We need the right-hand runner of a server drive tray. Measure from the tray's centre, the bay floor and the drive's connector end. Its inner face is 50.9 mm right and the bay wall 53.7. A 2.5 inch drive is screwed to it 3.5 up, at 14 and 90.6 forward; 6-32 screws go 6.85 up, at 28.5, 70.1 and 130.1. All heads are 5.2 wide, countersunk. A deck 0.91 thick, top at 16.6 up, hooks through it 14 to 20 forward, its toe reaching to 22.5. Outside lie two light guides, 2.4 high, centred 11.8 and 17.8 up and reaching 53.35 from centre, joined by bridges 3 long whose outer faces are 52.7 from centre, at 5.5 and 72 forward; these need holding. The guides' key, 15.5 to 17.8 up and 75 to 80 forward, comes through to the inner face. The guides turn inwards from 155.5. A plastic front starts at 149.5, with an M2.5 screw at 155.5, 6 up. At 149.5 its floor is 2.3 up and its ceiling 23.4; both close in by 0.5° going forward. Its front wall keeps the guides from sliding forward. Plugging loads the drive's screws with 60 N. Yearly need: 100,000.

Between drive and wall there is room for a channel 2.76 mm deep, which also shelters the light guides. It is 0.76 mm stainless 304 from a progressive die.

The drive's screws sit so low that their heads reach down to 0.9 mm, where the lower lip's bend would be. The lip therefore stops at each screw, and the web runs down flat as an ear 7 mm wide.

Two lances, 3 mm wide, are pushed out of the web at 4 and 70.5 forward. They pass over the bridges with 0.1 mm to spare and stay inside the lips, so the guides need no screws or glue. One window takes the guides' key, with 2 mm extra length for sliding them in. Another takes the deck's hook, with 0.05 mm above and below.

The nose in the plastic front is stepped: its lower part runs 17 mm in and carries the tapped collar, while the upper part stops at 7 mm, where the guides cross inwards.

The model, in FreeCAD:

```python
"""Right rail, lying flat on its outer face.

x runs up from the bay floor, y to the rear from the rear face of the bezel (the plastic front), and z inwards from the web's outer face.
"""

import FreeCAD as App
import Part
from FreeCAD import Vector
from math import cos, pi, radians, sin, sqrt, tan

PLAY, CUT_PLAY = 0.1, 0.3
HALF, DATUM = 101.6 / 2 + PLAY, 0.5
REAR = 149.5  # connector end
SIDE_HOLES, SIDE_HOLE_Z = [REAR - 28.5, REAR - 70.1, REAR - 130.1], DATUM + 6.35
THIN_HEAD = 5.2
DRIVE_HOLES, DRIVE_HOLE_Z = [REAR - 14, REAR - 90.6], DATUM + 3
SCREW_EAR_W = 7
SHEET, BEND_R, RELIEF, CORNER = 0.76, 0.8, 1, 0.4
RAIL_H, RAIL_LIP, TAIL_R, SINK_HOLE = 20.8, 1.2, 3, 4.1
WEB_FOOT = SHEET + BEND_R
WEB_TOP = RAIL_H - SHEET - BEND_R
TOP_LIP_FROM = 6
FOOT_LIP_TO = 146
NOSE_TOP = 21
NOSE_Y, NOSE_STEP, RAIL_COLLAR = -17, (9.5, -7), 0.8  # the nose keys the bezel; its upper part steps back for the light pipes
PLATE = 0.91
DECK_TOP = 16.6
DECK_Z = DECK_TOP - PLATE
HOOK_NECK = (129.5, 135.5)
HOOK_TOE = 2.5
HOOK_PLAY = 0.05
DRAFT = 0.5
WALL = 1.8
SLOPE = tan(radians(DRAFT))
POCKET_Z = (DATUM + WALL, 10.8)  # the bezel's floor, which lies under the nose, and the top of its pocket
BACK_WALL = -2
CEILING = 23.4
SCREW_Y = -6
SCREW_Z = {"left": 18, "right": 6}
SCREW_D = 2.5
PIPE_X = 52.7
PIPE_Z = [11.8, 17.8]
BRIDGES = [10, 77.5, 144]
PIPE_SLIDE = 2
KEEPER_W, KEEPER_L, KEEPER_H, KEEPER_OFF = 3, 5, PIPE_X + PLAY - HALF, 1.5  # lances of the right rail hold two bridges down
KEEPERS = [(sum(PIPE_Z) / 2, y + KEEPER_OFF) for y in BRIDGES[1:]]
KEY_Y, KEY_Z = (69.5, 74.5), (15.5, 17.8)  # a key of the pipes lies flush in the rail's window


def outline(corners):
    """A piece of the sheet from corners (x, y) or (x, y, radius)."""
    face = Part.Face(Part.makePolygon([Vector(*c[:2]) for c in corners + corners[:1]]))
    piece = face.extrude(Vector(0, 0, SHEET))
    for x, y, radius in [c for c in corners if len(c) == 3]:
        middle = Vector(x, y, SHEET / 2)
        edge = min(piece.Edges, key=lambda e: e.CenterOfMass.distanceToPoint(middle))
        piece = piece.makeFillet(radius, [edge])
    return piece


def oblong(x0, x1, y0, y1, *radius):
    return [(x0, y0, *radius), (x1, y0, *radius), (x1, y1, *radius), (x0, y1, *radius)]


def notch(at, turn, width=RELIEF, depth=RELIEF / 2, radius=CORNER):
    """A notch in an edge that heads along turn with the metal on its left; by default a bend's relief."""
    c, s = cos(radians(turn)), sin(radians(turn))
    corners = [(0, 0), (0, depth, radius), (width, depth, radius), (width, 0)]
    return [(at[0] + x * c - y * s, at[1] + x * s + y * c, *r) for x, y, *r in corners]


def lip(x, way, front, rear):
    """A lip with its bend, folded down from the web's edge at x; way is the side it stands on."""
    outer, half = BEND_R + SHEET, sqrt(0.5)

    def at(across, z):
        return Vector(x + way * across, rear, z)

    profile = Part.Wire([
        Part.LineSegment(at(0, 0), at(0, SHEET)).toShape(),
        Part.Arc(at(0, SHEET), at(outer * half, outer * half - BEND_R), at(outer, -BEND_R)).toShape(),
        Part.LineSegment(at(outer, -BEND_R), at(outer, -BEND_R - RAIL_LIP)).toShape(),
        Part.LineSegment(at(outer, -BEND_R - RAIL_LIP), at(BEND_R, -BEND_R - RAIL_LIP)).toShape(),
        Part.LineSegment(at(BEND_R, -BEND_R - RAIL_LIP), at(BEND_R, -BEND_R)).toShape(),
        Part.Arc(at(BEND_R, -BEND_R), at(BEND_R * half, BEND_R * half - BEND_R), at(0, 0)).toShape(),
    ])
    solid = Part.Face(profile).extrude(Vector(0, front - rear, 0))
    ends = [e for e in solid.Edges if e.BoundBox.XLength > SHEET / 2 and e.BoundBox.ZLength < 0.01]
    return solid.makeFillet(CORNER, ends)


def nose_edge(z, way, y, radius=RELIEF):
    """A corner of a nose, which follows the bezel's drafted floor (way 1) or ceiling (way -1) at z."""
    return z + way * (PLAY - y * SLOPE), y, radius


def screw_ear(y):
    """The lower lip stops here, and the web runs down flat round a screw of the drive."""
    rear, front = y + SCREW_EAR_W / 2, y - SCREW_EAR_W / 2
    return [*notch((WEB_FOOT, rear + RELIEF), -90)[:3], (0, rear, RELIEF), (0, front, RELIEF), *notch((WEB_FOOT, front), -90)[1:]]


NOSE_END = TOP_LIP_FROM - RELIEF
RIGHT_WEB = [
    nose_edge(CEILING, -1, NOSE_STEP[1]), nose_edge(CEILING, -1, BACK_WALL), (NOSE_TOP, 0, RELIEF),
    (NOSE_TOP, NOSE_END, CORNER), *notch((WEB_TOP, NOSE_END), 90)[1:], (WEB_TOP, REAR), (WEB_FOOT, REAR, TAIL_R),
    *[c for y in DRIVE_HOLES for c in screw_ear(y)], (WEB_FOOT, PLAY), nose_edge(POCKET_Z[0], 1, PLAY, CORNER),
    nose_edge(POCKET_Z[0], 1, NOSE_Y), (NOSE_STEP[0], NOSE_Y, RELIEF), (*NOSE_STEP, RELIEF),
]
LIP_ENDS = [FOOT_LIP_TO, *[y + way * (SCREW_EAR_W / 2 + RELIEF) for y in DRIVE_HOLES for way in (1, -1)], PLAY]
RIGHT_SINKS = [(SIDE_HOLE_Z, y) for y in SIDE_HOLES] + [(DRIVE_HOLE_Z, y) for y in DRIVE_HOLES]
RIGHT_WINDOWS = [oblong(DECK_Z - HOOK_PLAY, DECK_TOP + HOOK_PLAY, HOOK_NECK[0] - CUT_PLAY, HOOK_NECK[1] + HOOK_TOE + CUT_PLAY, CORNER),
                 oblong(KEY_Z[0] - 2 * PLAY, KEY_Z[1] + 2 * PLAY, KEY_Y[0] - PIPE_SLIDE - CUT_PLAY, KEY_Y[1] + CUT_PLAY, CORNER)]

# the web with its windows
rail = outline(RIGHT_WEB)
for window in RIGHT_WINDOWS:
    rail = rail.cut(outline(window))

# countersunk holes from below, and a tapped collar on top
for x, y in RIGHT_SINKS:
    rail = rail.cut(Part.makeCylinder(SINK_HOLE / 2, SHEET, Vector(x, y, 0)))
    rail = rail.cut(Part.makeCone(THIN_HEAD / 2, 0, THIN_HEAD / 2, Vector(x, y, 0)))
collar = Part.makeCylinder((SCREW_D + SHEET) / 2, RAIL_COLLAR, Vector(SCREW_Z["right"], SCREW_Y, SHEET))
rail = rail.fuse(collar)
rail = rail.cut(Part.makeCylinder(SCREW_D / 2, SHEET + RAIL_COLLAR, Vector(SCREW_Z["right"], SCREW_Y, 0)))

# lips
rail = rail.fuse(lip(WEB_TOP, 1, TOP_LIP_FROM, REAR))
for rear, front in zip(LIP_ENDS[::2], LIP_ENDS[1::2]):
    rail = rail.fuse(lip(WEB_FOOT, -1, front, rear))

# keepers, lanced out of the web
root, mitre = KEEPER_L / 2, SHEET / 2 * tan(pi / 8)
knee, end = root - KEEPER_H, (sqrt(2) - 1) * KEEPER_H - root
lance = [(root + mitre, SHEET), (root - mitre, SHEET), (knee - mitre, SHEET - KEEPER_H), (end, SHEET - KEEPER_H),
         (end, -KEEPER_H), (knee + mitre, -KEEPER_H), (root + mitre, 0)]
for x, y in KEEPERS:
    rail = rail.cut(Part.makeBox(KEEPER_W, KEEPER_L, SHEET, Vector(x - KEEPER_W / 2, y - KEEPER_L / 2, 0)))
    profile = Part.makePolygon([Vector(x - KEEPER_W / 2, y + along, z) for along, z in lance + lance[:1]])
    rail = rail.fuse(Part.Face(profile).extrude(Vector(KEEPER_W, 0, 0)))

result = rail.removeSplitter()
Part.show(result)
```
